This is the lower housing of a desktop robot arm, 100 a year, holding the motor that turns the arm. From the turning axis at desk level, with y to the rear and z up, it mates with desk screws M3 at x ±33, y 3.5 and 20.5; a motor can 28 mm across and 19 deep, centred at y 8, with 0.8 mm ears whose tops are at z 21.2 and 4.2 mm holes for M3 screws at x ±17.5; a 26 mm bearing whose outer ring rests at z 23.6; a cover at z 26, with holes for 3 mm pegs at x ±23.5, y 34.5; and a controller box at y 38, with screws at x ±7, z 22.4, into which the motor's lead passes by a 7 mm notch at x 0, open upward from z 16.4. A hub lug, 4 mm wide, 13.6 mm in radius and at z 21.6 to 23.2, points rearward at mid-travel and must stop 90° either way under 0.08 N m; the motor runs at up to 60 °C.

The motor's heat rules out PLA, so the shell is PETG. It is printed on its floor with the open side up, and its walls are 2 mm.

Posts reach z 20.4, under the motor's ears. Each has a side slot for a nut with 2.4 mm of roof, so a screw from above clamps cover, ear and post together.

An arc between radii 11.8 and 14.4 mm rises to z 23.6 and carries the bearing's outer ring. It stops at y −2, half the lug's width in front of the axis, so its ends meet the lug at exactly 90°. The force there is about 0.08/0.0127 = 6 N.

Tabs 4.5 mm thick stand 10 mm out for the desk screws. Rear ribs give the box's screws 9 mm of depth, and a 7 mm notch lets the lead through. Two 3 mm pegs locate the cover.

The part in build123d (millimetres):

```python
"""Base shell."""

from build123d import *

PLAY = 0.15  # a side, between a nut and its slot
EDGE = 0.4  # chamfer on bed edges, seams and lead-ins
M3_CLEAR = 3.3
TAP3_PILOT = 2.3
LAYER = 0.2  # thicknesses that mate are whole layers
NUT_AF, NUT_H = 5.5, 2.4
PEG_D, PEG_H = 3, 2.4
CAN_D = 28
CAN_OFFSET = 8
EAR_PITCH = 35
EAR_T = 0.8
BEARING_W = 5
BASE_W, BASE_H, BASE_NOSE, BASE_CORNER, BASE_BACK = 54, 29.6, -27.5, -14.5, 38
TOP_T = 3.6
BASE_WALL, BASE_FLOOR = 2, 1.6
SHELL_H = BASE_H - TOP_T
TAB_L, TAB_OUT, TAB_T, TAB_Y, TAB_ROOT = 31, 10, 4.5, 12, 1.5
FOOT_HOLES = (66, 17)  # four M3 screws hold it to the table against knocks at full reach
GROOVE_Y, GROOVE_PITCH, GROOVE_Z, GROOVE_L, GROOVE_W, GROOVE_DEEP = 9.3, 10.2, 16, 13, 2.4, 0.6
POST_W, NUT_ROOF = 9.5, 2.4
BASE_PEG = (BASE_W / 2 - 3.5, BASE_BACK - 3.5)
FLUTES, FLUTE_PITCH, FLUTE_W, FLUTE_DEEP = 25, 4, 1.2, 0.25  # on the nose; the pitch in degrees
NOSE_R = ((BASE_W / 2) ** 2 + (BASE_CORNER - BASE_NOSE) ** 2) / (2 * (BASE_CORNER - BASE_NOSE))
LIP_T, LIP_D, SEAT_WALL = 1, 23.6, 2.6  # the bearing's seat under the top
BEARING_Z = BASE_H - LIP_T - BEARING_W
HUB_FLANGE_T = 2
HUB_LUG = (4, 13.6, 1.6)
HUB_Z = BEARING_Z - HUB_FLANGE_T
BASE_MOTOR_Z = HUB_Z - 2 * LAYER
TIE_X, TIE_Z, TIE_RIB = 7, 22.4, (6.4, 9)  # screws between box and base
LEAD_NOTCH_W, LEAD_NOTCH_Z = 7, 16.4
UP = (Align.CENTER, Align.CENTER, Align.MIN)
DOWN = (Align.CENTER, Align.CENTER, Align.MAX)


def at(origin, z, x=None):
    """A place whose z axis points along z."""
    return Location(Plane(origin=origin, z_dir=z, x_dir=x))


def both(x, *rest):
    return [(x, *rest), (-x, *rest)]


def peg():
    with BuildPart() as pin:
        Cylinder(PEG_D / 2, PEG_H, align=UP)
        chamfer(pin.edges().sort_by(Axis.Z)[-1], EDGE)
    return pin.part


def bridges(span):
    """Two stepped layers above z = 0, so that a ceiling with a screw hole in it prints as straight bridges along x, then y"""
    with BuildPart() as steps:
        Box(span, M3_CLEAR, LAYER, align=UP)
        Box(M3_CLEAR, M3_CLEAR, 2 * LAYER, align=UP)
    return steps.part


def base_outline(inset=0):
    with BuildSketch() as outline:
        with BuildLine():
            Polyline((BASE_W / 2, BASE_CORNER), (BASE_W / 2, BASE_BACK), (-BASE_W / 2, BASE_BACK), (-BASE_W / 2, BASE_CORNER))
            ThreePointArc((-BASE_W / 2, BASE_CORNER), (0, BASE_NOSE), (BASE_W / 2, BASE_CORNER))
        make_face()
        if inset:
            offset(amount=-inset, kind=Kind.INTERSECTION)
    return outline.sketch


ear_seat = BASE_MOTOR_Z - EAR_T
post_from = CAN_D / 2 + 0.4
with BuildPart() as shell:
    extrude(base_outline(), amount=SHELL_H)
    with BuildSketch(Plane.XZ.offset(-TAB_Y)) as tabs:  # table tabs, blended into the walls
        Rectangle(BASE_W + 2 * TAB_OUT, TAB_T, align=(Align.CENTER, Align.MIN))
        Rectangle(BASE_W, 2 * TAB_T, align=(Align.CENTER, Align.MIN))
        fillet([v for v in tabs.vertices() if abs(v.Y - TAB_T) < 0.01 and abs(v.X) < BASE_W / 2 + 0.01], TAB_ROOT)
    extrude(amount=TAB_L / 2, both=True)
    chamfer(shell.faces().sort_by(Axis.Z)[0].edges(), EDGE)
    extrude(Pos(0, 0, BASE_FLOOR) * base_outline(BASE_WALL), amount=SHELL_H, mode=Mode.SUBTRACT)
    with Locations((0, TAB_Y, TAB_T)), GridLocations(*FOOT_HOLES, 2, 2):
        CounterSinkHole(M3_CLEAR / 2, M3_CLEAR / 2 + 0.3, TAB_T, 90)
    for side in (1, -1):
        with BuildSketch(Plane.YZ.offset(side * BASE_W / 2)):
            with Locations((GROOVE_Y, GROOVE_Z)), GridLocations(GROOVE_PITCH, 0, 4, 1):
                SlotOverall(GROOVE_L, GROOVE_W, rotation=90)
        extrude(amount=-side * GROOVE_DEEP, mode=Mode.SUBTRACT)
    with BuildSketch():  # upright ribbing on the nose
        with Locations((0, BASE_NOSE + NOSE_R)), PolarLocations(NOSE_R, FLUTES, -90 - (FLUTES - 1) * FLUTE_PITCH / 2, FLUTES * FLUTE_PITCH):
            Polygon((-FLUTE_DEEP, 0), (0, -FLUTE_W / 2), (0, FLUTE_W / 2), align=None)
    extrude(amount=SHELL_H, mode=Mode.SUBTRACT)
    with BuildSketch(Plane.XY.offset(BASE_FLOOR)):  # cradle under the bearing's outer ring; its ends stop the hub's lug
        Circle(LIP_D / 2 + SEAT_WALL)
        Circle(LIP_D / 2, mode=Mode.SUBTRACT)
        with Locations((0, -HUB_LUG[0] / 2)):
            Rectangle(BASE_W, BASE_W, align=(Align.CENTER, Align.MIN), mode=Mode.SUBTRACT)
    extrude(amount=BEARING_Z - BASE_FLOOR)
    # Posts under the motor's ears, each with a slot for a nut
    with Locations(*both(EAR_PITCH / 2 + 0.6, CAN_OFFSET, BASE_FLOOR)):
        Box(EAR_PITCH + 1.2 - 2 * post_from, POST_W, ear_seat - BASE_FLOOR, align=UP)
    with Locations(*both(BASE_W / 2 - 4, CAN_OFFSET, BASE_FLOOR)):
        Box(6, BASE_WALL, ear_seat - BASE_FLOOR, align=UP)
    with Locations((0, CAN_OFFSET, ear_seat - NUT_ROOF)):
        Box(EAR_PITCH + NUT_AF + 1.2, NUT_AF + 2 * PLAY, NUT_H + 0.4, align=DOWN, mode=Mode.SUBTRACT)
    with Locations(*both(EAR_PITCH / 2, CAN_OFFSET, ear_seat)):
        Hole(M3_CLEAR / 2, 8)
        with Locations(Location((0, 0, -NUT_ROOF), (0, 0, 90))):
            add(bridges(NUT_AF + 2 * PLAY), mode=Mode.SUBTRACT)
    # Corner posts with pegs for the top, and ribs for the box's screws
    with Locations(*both(*BASE_PEG, BASE_FLOOR)):
        Box(5, 5, SHELL_H - BASE_FLOOR, align=UP)
    with Locations(*both(*BASE_PEG, SHELL_H)):
        add(peg())
    with Locations(*both(TIE_X, BASE_BACK - TIE_RIB[1] / 2 - 0.5, BASE_FLOOR)):
        Box(TIE_RIB[0], TIE_RIB[1] - 1, SHELL_H - BASE_FLOOR, align=UP)
    with Locations(*[at(p, (0, 1, 0)) for p in both(TIE_X, BASE_BACK, TIE_Z)]):
        Cylinder(TAP3_PILOT / 2, TIE_RIB[1], align=DOWN, mode=Mode.SUBTRACT)
    with Locations((0, BASE_BACK, LEAD_NOTCH_Z)):
        Box(LEAD_NOTCH_W, 3 * BASE_WALL, SHELL_H, align=UP, mode=Mode.SUBTRACT)

result = shell.part
```
